On top of a robot's round coupling pin sits a small infrared sensor that looks up for a mark under a shelf. It needs a cover that its light can pass and that hides the electronics.

All heights are from the floor of the pin's well.

- Well: 52.6 across at the floor and 53 at the rim, 14.5 deep, with a 1.3 radius in its bottom corner.
- Circuit board: 22 × 25, within 18.1 of the axis. With its screws it reaches up to 7.8.
- Emitter and receiver: 4 to either side of the axis.
- Cable: leaves the board at a height of up to 8.5 and goes down through a hole in the floor, 7 across and 19.5 from the axis.

The pin slides up into a metal socket, and the window must not touch that. People may tread on the pin with 700 N; a flat sole lands on its rim. Service staff must be able to reach the board. 3,000 a year.

The cover is a shallow cup, upside down, injection moulded in black polycarbonate that passes infrared. It is 49.5 across at the top and 14 high, so it ends 0.5 below the pin's rim, and socket or sole meets the rim first.

Its foot is 49.8 across. The well's corner radius leaves a flat 50 across, so the cup centres itself within 0.1. It is held by an adhesive that peels, so the board can be reached.

The wall is 1.6 thick at the foot and the top 4.5, with a rounded corner inside. Over emitter and receiver lie two polished spots, 4 across and sunk 0.2, so they don't get scratched. The top's underside clears the board's screws by 1.7 and its cable by 1.

The weak case is a narrow heel that misses the rim. In a top only 1.8 thick, 700 N would give about 88 MPa even if spread over the whole of it, more than polycarbonate's 60 or so. On a heel 20 across, in the middle, it would give about 225 MPa, and that top would break. So the top is 4.5 thick, with the gate at its edge to keep sinks down. That heel then gives about 36 MPa, or 39 at the spots. The top sags under it by about 0.8 in the middle, and so stays clear of the screws and the cable. A much narrower heel stays a risk, to be tested.

The model, in build123d:

```python
"""Pin window. Z counts from the ground the robot stands on; the floor of the pin's well lies at z = 100.5."""

from build123d import *

COVE_R = 0.9  # the inside corners of thin mouldings
PIN_TOP = 115
PIN_CAP_D = 49.5
PIN_CAP_T = 4.5  # the top bears a heel that misses the pin's rim
PIN_DOT_X = 4
PIN_WEB_Z = (98, 100.5)
CUT = Mode.SUBTRACT


def turned(points):
    """The solid that an outline of (radius, z) sweeps about Z."""
    return Solid.revolve(Face(Wire.make_polygon([(r, 0, z) for r, z in points])), 360, Axis.Z)


def circles(builder, z):
    """The round edges at height z, from the smallest to the largest."""
    return builder.edges().filter_by(GeomType.CIRCLE).filter_by_position(Axis.Z, z - 0.01, z + 0.01).sort_by(SortBy.RADIUS)


r, web, top = PIN_CAP_D / 2, PIN_WEB_Z[1], PIN_TOP - 0.5
with BuildPart() as window:
    add(turned([(0, top), (r, top), (r + 0.15, web), (r - 1.45, web), (r - 1.6, top - PIN_CAP_T), (0, top - PIN_CAP_T)]))
    fillet(window.edges().group_by(Axis.Z)[-1], 0.5)
    fillet(circles(window, top - PIN_CAP_T), COVE_R)
    with BuildSketch(Plane.XY.offset(top)):  # polished spots over the emitter and the receiver
        with Locations([(s * PIN_DOT_X, 0) for s in (1, -1)]):
            Circle(2)
    extrude(amount=-0.2, mode=CUT)

result = window.part
```
